The visor is the tinted window in a toy robot's face; two white lamps shine through it.

- It lies in a recess whose floor is 1.6 mm under the face's curve at the sides and 1.7 mm in the middle, inside a rim that stands about 1.5 mm above that curve. With z from the floor, the recess spans z = 206 to 237.4 and x = ±23. Its lower edge steps up to 209.1 in the middle, and its upper edge steps down to 233.6. Its walls lean outward: they stand about 0.15 mm outside this outline at the recess floor, and 0.5 mm at the face's curve.
- The face is curved both ways. Its half width is 26.3 mm at z = 210.5, 28.7 mm at 229 and 27.6 mm at 240, and its depth is 1.13 times its width.
- The recess floor is 1.5 to 1.6 mm thick, with four slots of 4.7 x 1.4 mm at x = ±11.5, z = 234.3 and x = ±12, z = 210.6. There is free room behind them.
- The lamps are at x = ±12.8, z = 222.5. They shine through 4.4 mm holes in the recess floor.
- A child of three must not be able to pry it out or find a sharp edge.
- Yearly need: 100,000. No loose fasteners, please.

Light must pass and the shape curves both ways, so I mould it in a translucent blue ABS. That also suits heat staking.

The pane follows the face and is 1.4 mm thick at its sides and 1.5 mm in the middle, which leaves its surface 0.1 mm under the face's curve. A border, 1.4 mm wide at the sides and 1.1 mm at top and bottom, rises some 0.4 mm round it. It stiffens the edge. The outline keeps 0.25 mm from the recess wall at the floor, but the wall leans away, and at the top of the border the gap is 0.6 to 0.7 mm. A small fingernail can enter there, so it is the tabs that must hold. Pulled with 90 N, as toys are in safety tests, a single tab of 4.5 x 1.2 mm bears 17 MPa; ABS yields at about 40 MPa. The side edges end blunt, because the curve would otherwise run out to a thin, sharp sliver.

Four tabs pass through the slots and are melted over behind the face. Each head is 5.4 x 2.1 mm and about 0.9 mm thick, larger than its slot on every side. As moulded the tabs are plain and longer, by just the volume that forms those heads.

CAD program (CadQuery, mm):

```python
"""Visor."""

import math
import cadquery as cq

SHARP = "sharp"  # marks a corner in an outline; between corners the outline is a smooth curve
WALL = 1.6
FACE = [(22.8, 202.5), (26.3, 210.5), (28.2, 219), (28.7, 229), (27.6, 240), (23.1, 249.5), (13, 256.4), (0, 258.7)]  # radius, height
HEAD_LONG = 1.13  # depth over width
VISOR = [(0, 209.1), (8, 209.1, SHARP), (8.6, 206, SHARP), (14.5, 207.6), (20.5, 213.5), (23, 223), (21.8, 232),
         (15.5, 236.5), (5.8, 237.4, SHARP), (4.8, 233.6, SHARP), (0, 233.6)]
VISOR_FACE, VISOR_BACK = -0.1, -1.5  # under the face's skin at its sides; in front HEAD_LONG times as much
VISOR_BEAD = 0.4  # the rise of the border round this pane
VISOR_PANE = [(0, 210.5), (9.2, 210.5, SHARP), (9.8, 207.6, SHARP), (14, 208.9), (19.3, 214.2), (21.5, 223), (20.6, 231.2),
              (15.1, 235.1), (6.9, 236.1, SHARP), (5.9, 232.2, SHARP), (0, 232.2)]
VISOR_END = -17.8  # its side edges end blunt
VISOR_TABS = [(11.5, 234.3), (12, 210.6)]
TAB_W, TAB_T, TAB_SPREAD, TAB_HEAD = 4.5, 1.2, 0.45, 0.8  # the tabs are heat-staked behind the face
FACE_INSIDE = VISOR_BACK * 0.9 - WALL


def tan(degrees):
    return math.tan(math.radians(degrees))


def outward(line, t):
    return line.tangentAt(t).cross(cq.Vector(0, 0, 1))


def symmetric(right):
    """A whole outline from its right half, which starts and ends straight across the middle line."""
    half = right[1:-1]
    return half + [(-p[0], *p[1:]) for p in reversed(half)]


def traced(outline, step):
    """An anticlockwise outline as runs from corner to corner; each run lists places, with the way outward at each."""
    corners = [i for i, p in enumerate(outline) if SHARP in p]
    places = [cq.Vector(p[0], p[1]) for p in outline]
    lines = [cq.Edge.makeSpline((places * 2)[a:b + 1]) for a, b in zip(corners, [*corners[1:], corners[0] + len(places)])]

    def mitre(a, b):
        return (a + b) * (1 / max(1 + a.dot(b), 0.5))

    runs = []
    for before, line, after in zip([lines[-1], *lines], lines, [*lines[1:], lines[0]]):
        count = max(2, round(line.Length() / step))
        ways = [mitre(outward(before, 1), outward(line, 0)),
                *(outward(line, i / count) for i in range(1, count)),
                mitre(outward(line, 1), outward(after, 0))]
        runs.append([(line.positionAt(i / count), way) for i, way in enumerate(ways)])
    return runs


def prism(outline, y0, y1, out=0.0, draft=0.0, step=2.5):
    """An outline, moved outward by out at y0, drawn to y1 and narrowing by its draft."""
    runs = traced(outline, step)
    rings = []
    for grow, y in ((out, y0), (out - abs(y1 - y0) * tan(draft), y1)):
        ring = []
        for run in runs:
            points = [cq.Vector(place.x + way.x * grow, y, place.y + way.y * grow) for place, way in run]
            ring.append(cq.Edge.makeSpline(points, parameters=list(range(len(points)))))
        rings.append(ring)
    ends = [cq.Face.makeFromWires(cq.Wire.assembleEdges(ring)) for ring in rings]
    walls = [cq.Face.makeRuledSurface(a, b) for a, b in zip(*rings)]
    solid = cq.Solid.makeSolid(cq.Shell.makeShell([ends[0], *walls, ends[1]])).fix()
    return cq.Workplane(obj=solid)


def face(grow):
    """The front half of the head, its skin moved outward by grow."""
    line = cq.Edge.makeSpline([cq.Vector(r, h) for r, h in [*FACE, (-FACE[-2][0], FACE[-2][1])]])
    points = [line.positionAt(i / 20) + outward(line, i / 20) * grow for i in range(21)]
    points = [(p.x, p.y) for p in points if p.x > 3]
    (r0, h0), (r1, h1) = points[:2]
    half = (
        cq.Workplane("XZ")
        .spline([*points, (0, FACE[-1][1] + grow)], tangents=[(r1 - r0, h1 - h0), (-1, 0)])
        .lineTo(0, h0)
        .close()
        .revolve(180, (0, 0, 0), (0, -1, 0))
    )
    stretch = cq.Matrix([[1, 0, 0, 0], [0, HEAD_LONG, 0, 0], [0, 0, 1, 0], [0, 0, 0, 1]])
    return cq.Workplane(obj=half.val().transformGeometry(stretch))


def visor_tabs(grow, draft=0.0):
    return (
        cq.Workplane("ZX", origin=(0, -34, 0))
        .pushPoints([(z, side * x) for x, z in VISOR_TABS for side in (1, -1)])
        .rect(TAB_T + 2 * grow, TAB_W + 2 * grow)
        .extrude(17, taper=draft)
    )


def make_visor():
    head_top = FACE_INSIDE - 0.04
    tab_end = head_top - TAB_HEAD / 2
    pane = prism(symmetric(VISOR_PANE), VISOR_END - 0.5, -40, draft=-1).cut(face(VISOR_FACE))
    tabs = visor_tabs(0.1, 0.6).intersect(face(VISOR_FACE - 0.7)).cut(face(tab_end))
    heads = visor_tabs(TAB_SPREAD).intersect(face(head_top)).cut(face(head_top - TAB_HEAD))
    return (
        face(VISOR_FACE + VISOR_BEAD)
        .intersect(prism(symmetric(VISOR), VISOR_END, -40, -0.1))
        .cut(pane)
        .cut(face(VISOR_BACK + 0.04))
        .union(tabs)
        .union(heads)
    )


result = make_visor()
```
